A permanent-magnet rotor that runs at 4,000 rpm must be balanced after it is magnetised, without drilling its core. A ring at each end gives a place to add weight.

- Shaft: seat 32.04 mm across. In front, the core has to start 3 mm behind a 37 mm shaft collar, and the ring fills that space.
- Core: 73.5 mm across, with ten magnets round it out to 80.5 mm. The ring touches its end, and must not lead the magnets' flux from pole to pole.
- Stator bore: 82 mm.
- Weight is added as putty, which must not fly off, at ten evenly spaced places.
- The ring must stay put by itself before the core is bonded.
- 40,000 a year, two for each motor.

The ring touches the magnets' ends, so ordinary steel would short their flux. Stainless 304 is practically non-magnetic and comes as 3 mm strip, the thickness that the collar and core leave.

It is pierced and blanked. A blanked bore is too rough and loose for a press fit, so the bore is then turned to 32 mm H6, which grips the 32.04 mm seat by up to 0.04 mm. Chamfers of 0.5 mm on both sides let it start square whichever way it is fitted.

The outside is 78 mm: it backs most of the magnets' depth and stays 2 mm from the stator's bore. Ten 5 mm holes on a 62 mm circle take the putty. The wall of each hole holds it against centrifugal force, which a smear on the face would not have.

The model, in CadQuery:

```python
"""Balance ring. Its holes take the balancing putty."""

import cadquery as cq

LEAD_IN = 0.5
POLES = 10
CORE_SEAT_D = 32
BALANCE_D, BALANCE_T, BALANCE_HOLE_D, BALANCE_PCD = 78, 3, 5, 62

result = (
    cq.Workplane("XY")
    .circle(BALANCE_D / 2)
    .circle(CORE_SEAT_D / 2)
    .extrude(BALANCE_T)
    .edges(cq.selectors.RadiusNthSelector(0))
    .chamfer(LEAD_IN)
    .copyWorkplane(cq.Workplane("XY"))
    .polarArray(BALANCE_PCD / 2, 90, 360, POLES)
    .circle(BALANCE_HOLE_D / 2)
    .cutThruAll()
)
```
